When a welding torch's neck is changed, its union nut should push the neck out of its seals as it unscrews, and this part gives the nut something fixed to push on. The neck is a 16 mm stainless tube, straight for 61 mm ahead of the tightened nut's front face and then bent through 41° at a centreline radius of 110 mm; the part must be threaded on from the far end, past that bend, and fixed about 1 mm ahead of the nut. The nut's front face is a ring from 17.1 to 27 mm across and pushes with perhaps 100 N, the neck gets hot in use, and 1,000 are needed a year.

The bend decides the bore, by the radius of its inside, 110 − 8 = 102 mm. A straight sleeve 28 mm long needs 28² / (8 × 102) = 0.96 mm of extra room to pass it, far too loose to bond. So only a land in the middle is close, at 16.5 mm over the 9.2 mm between its chamfers, and there the bend asks for only 0.10 mm. Both ends are relieved to 18.5 mm.

Those sums take the tube as round, and bending flattens it. At 3% between its two widths it grows about 0.24 mm across the bend, and the tube may be 0.1 mm over size to begin with. A land of 16.2 mm would have 0.2 mm of room, so it could be 0.14 mm too tight and jam there. At 16.5 mm it has 0.5 mm, and passes such a tube with 0.16 mm to spare. The glue is therefore an epoxy that fills 0.25 mm a side and stands the neck's heat.

Once on the straight, that middle land is glued to the tube. It offers about 460 mm² of bond, so 100 N is only 0.2 MPa.

The rear end is 27 mm across, to match the nut's face, and with its edges chamfered meets it on a ring from 19.3 to 26.2 mm. A collar of 31 mm at the front gives fingers a hold when the neck is drawn out. I turn it from phenolic laminate, which doesn't soften on a hot neck and keeps the hand off metal.

The part in FreeCAD (millimetres):

```python
"""Neck sleeve. z runs along the neck toward the bend; the tightened nut's front face lies at z = 192."""

import FreeCAD as App
import Part
from FreeCAD import Vector


def stepped(z, *runs):
    """An outline from z on: (d, up to z) for a cylinder."""
    points = []
    for d, top in runs:
        points += [Vector(d / 2, 0, z), Vector(d / 2, 0, top)]
        z = top
    return points


def half_section(outer, inner, edge):
    """The closed half section of a turned piece, with its square outside edges broken."""
    ring, points = outer + inner[::-1], []
    for before, p, after in zip([ring[-1]] + ring, ring, ring[1:] + [ring[0]]):
        u, v = p - before, after - p
        shortest = min(u.Length, v.Length)
        u.normalize()
        v.normalize()
        square = u.cross(v).y < -0.999
        if square and shortest > 2.2 * edge:
            points += [p - u * edge, p + v * edge]
        else:
            points.append(p)
    return points


def turned_piece(outer, inner, edge):
    points = half_section(outer, inner, edge)
    face = Part.Face(Part.makePolygon(points + [points[0]]))
    return face.revolve(Vector(0, 0, 0), Vector(0, 0, 1), 360)


# outlines as (radius, z), and the chamfer of the edges
NECK_SLEEVE = (stepped(193, (27, 214), (31, 221)), stepped(193, (18.5, 202), (16.5, 212), (18.5, 221)), 0.4)  # its bore is relieved to pass the bend, where the tube is flattened

result = turned_piece(*NECK_SLEEVE)
Part.show(result)
```
